We need the removable rear wall of a gas console that holds regulators and valves for oxygen and fuel gas. Datum is the lower right corner, seen from the operator's side; sizes run left, then up. The console is a tower 200 wide and 640 high with a lower part beside it, out to 440 wide and 150 high. Bars inside end in M5 threads at (8, 12), (8, 320), (8, 628), (192, 628), (432, 138) and (432, 12).

Three 10 mm hoses, 12 apart, leave through this wall, centred at (236, 100). The console's floor is 6 thick. Leaking gas may be lighter or heavier than air, and neither kind may collect inside. The wall carries no load. It comes off for every gas service. 30 a year.

Gas has to find its own way out, high and low, so the openings are the main matter. Behind the tower I put three slots of 120 x 5 near the top, at 580 to 608, and three near the floor, at 30 to 58. With the slots alone, light gas would still stand in the last 27.5 under the roof. That is over a litre of fuel gas where none may collect, so the top edge has a notch 120 wide and 7 deep, centred 100 from the right: it leaves 5 open right under the 2 mm roof, and the last of the light gas gets out there. Narrow slots keep most spatter out.

The hoses leave through a notch 50 wide that is open at the bottom edge and 115 high. It drains heavy gas from just above the floor, and with the back taken off, the hoses can stay connected.

The sheet is 2 mm DC01, laser-cut to the console's stepped outline and painted. It stays flat, as the six bars hold its edges. Six 5.5 holes take the M5 screws, so it lifts off with one key.

CAD program (build123d, mm):

```python
"""Console back."""

from build123d import *

CLEAR = {3: 3.4, 4: 4.5, 5: 5.5, 6: 6.6, 8: 9, 10: 11, 12: 13.5, 16: 18}
CONSOLE_W = 440
TOWER_W = 200
TOWER_H = 640
DESK_H = 150
CONSOLE_T = 2
CONSOLE_BARS = [(-8, 12), (-8, 320), (-8, 628), (-192, 628), (-432, 138), (-432, 12)]
HOSE_WAY = (-236, 50, 115)
CONSOLE_VENTS = [(-100, z + d) for z in (30, 580) for d in (0, 14, 28)]
ROOF_VENT = (-100, 120, 7)  # notch in the top edge: x, width, depth; 5 of it is open under the roof
UP = (0, 0, 1)


def at_z(points, z):
    return [(x, y, z) for x, y in points]


def profile(points, length, plane=Plane.XY, mode=Mode.ADD):
    """A polygon of (x, y) or (x, y, corner radius), extruded from the plane."""
    with BuildSketch(plane, mode=Mode.PRIVATE) as outline:
        with BuildLine():
            Polyline([p[:2] for p in points], close=True)
        make_face()
        for x, y, r in (p for p in points if len(p) == 3):
            fillet(outline.vertices().sort_by_distance((x, y, 0))[0], r)
    extrude(outline.sketch, length, dir=plane.z_dir, mode=mode)


def windows(w, h, r, points, depth, plane=Plane.XY):
    with BuildSketch(plane, mode=Mode.PRIVATE) as cuts:
        with Locations(*points):
            RectangleRounded(w, h, r) if r else Rectangle(w, h)
    extrude(cuts.sketch, depth, mode=Mode.SUBTRACT)


def rods(d, points, way, length, mode=Mode.ADD):
    with Locations(*[Plane(p, z_dir=way) for p in points]):
        Cylinder(d / 2, length, align=(Align.CENTER, Align.CENTER, Align.MIN), mode=mode)


def drill(d, points, way, depth):
    rods(d, points, way, depth, Mode.SUBTRACT)


def pierce(d, points, t):
    """Holes through a plate that lies on z = 0."""
    drill(d, at_z(points, 0), UP, t)


def console_outline():
    r = 2 * CONSOLE_T
    profile([(-CONSOLE_W, 0), (0, 0), (0, TOWER_H, r), (-TOWER_W, TOWER_H), (-TOWER_W, DESK_H, CONSOLE_T), (-CONSOLE_W, DESK_H, r)], CONSOLE_T)


with BuildPart() as cover:
    console_outline()
    pierce(CLEAR[5], CONSOLE_BARS, CONSOLE_T)
    windows(120, 5, 2, CONSOLE_VENTS, CONSOLE_T)
    windows(ROOF_VENT[1], 2 * ROOF_VENT[2], 2, [(ROOF_VENT[0], TOWER_H)], CONSOLE_T)
    windows(HOSE_WAY[1], 2 * HOSE_WAY[2], 12, [(HOSE_WAY[0], 0)], CONSOLE_T)

result = cover.part
```
